Job: pull a set of disc springs down onto a chip stack. The springs push up with 8,500 N along a circle 28 mm across, centred on the stack axis. Four M4 screws with 7.6 mm heads hold the plate, on a 26 mm square about the same axis. Some flex is welcome, since it helps to keep the force up as the contacts settle.

The plate is earthed. A live copper riser, 16 mm wide and centred on the x axis, has its near face at x 18.5 mm. Keep 3.5 mm from it through the silicone gel. An identical stack stands 35 mm away along y, and the two plates must not touch.

The load is permanent, at up to 120 °C. Yearly need: 40,000, for two in each module.

High permanent bending stress in a thin plate asks for spring steel. It is blanked and drilled while soft, then hardened. The ears leave only 1.55 mm round the 4.5 mm holes, too little to pierce cleanly.

The middle is a 29 mm square that just covers the springs. Each corner has an ear of 3.8 mm radius, the size of the screw head. Across the ears the plate measures 33.6 mm, so neighbouring plates stay 1.4 mm apart.

Each screw pulls 2,125 N, 4.4 mm outside the spring circle. Over a 13 mm wide, 2.5 mm thick section that gives about 690 MPa. The peak will be higher and needs a test.

Blends of 8 mm radius lead from the sides into the ears without a sharp notch. They still leave 3.5 mm to the corners of the live riser.

The part in FreeCAD (millimetres):

```python
"""Clamp plate."""

import math

import FreeCAD as App
import Part
from FreeCAD import Vector

CLAMP_PITCH, CLAMP_T, CLAMP_WAIST, EAR_R, EAR_BLEND, CLAMP_HOLE = 26, 2.5, 29, 3.8, 8, 4.5  # reckoned peak 950 MPa; the plate's flex adds 0.2 mm to the springs' travel


def clamp_plan():
    """A square that covers the disc springs, with an ear at each corner."""
    half = CLAMP_WAIST / 2
    ear = Vector(CLAMP_PITCH / 2, CLAMP_PITCH / 2, 0)
    reach = EAR_R + EAR_BLEND

    # The blend touches the side of the square and the ear from outside
    blend_x = half + EAR_BLEND
    blend_y = ear.y - math.sqrt(reach**2 - (blend_x - ear.x)**2)
    blend = Vector(blend_x, blend_y, 0)
    on_side = Vector(half, blend_y, 0)
    on_ear = ear + (blend - ear) * (EAR_R / reach)
    middle = (on_side - blend) + (on_ear - blend)
    on_blend = blend + middle * (EAR_BLEND / middle.Length)
    tip = ear + Vector(1, 1, 0) * (EAR_R / math.sqrt(2))

    def across(p):
        """The point mirrored in the diagonal through the ear."""
        return Vector(p.y, p.x, 0)

    corner = [
        Part.Arc(on_side, on_blend, on_ear).toShape(),
        Part.Arc(on_ear, tip, across(on_ear)).toShape(),
        Part.Arc(across(on_ear), across(on_blend), across(on_side)).toShape(),
        Part.LineSegment(across(on_side), Vector(-blend_y, half, 0)).toShape(),
    ]
    edges = [e.rotated(Vector(0, 0, 0), Vector(0, 0, 1), angle)
             for angle in (0, 90, 180, 270) for e in corner]
    return Part.Face(Part.Wire(edges))


plate = clamp_plan().extrude(Vector(0, 0, CLAMP_T))
for x in (-CLAMP_PITCH / 2, CLAMP_PITCH / 2):
    for y in (-CLAMP_PITCH / 2, CLAMP_PITCH / 2):
        plate = plate.cut(Part.makeCylinder(CLAMP_HOLE / 2, CLAMP_T + 2, Vector(x, y, -1)))

result = plate
Part.show(result)
```
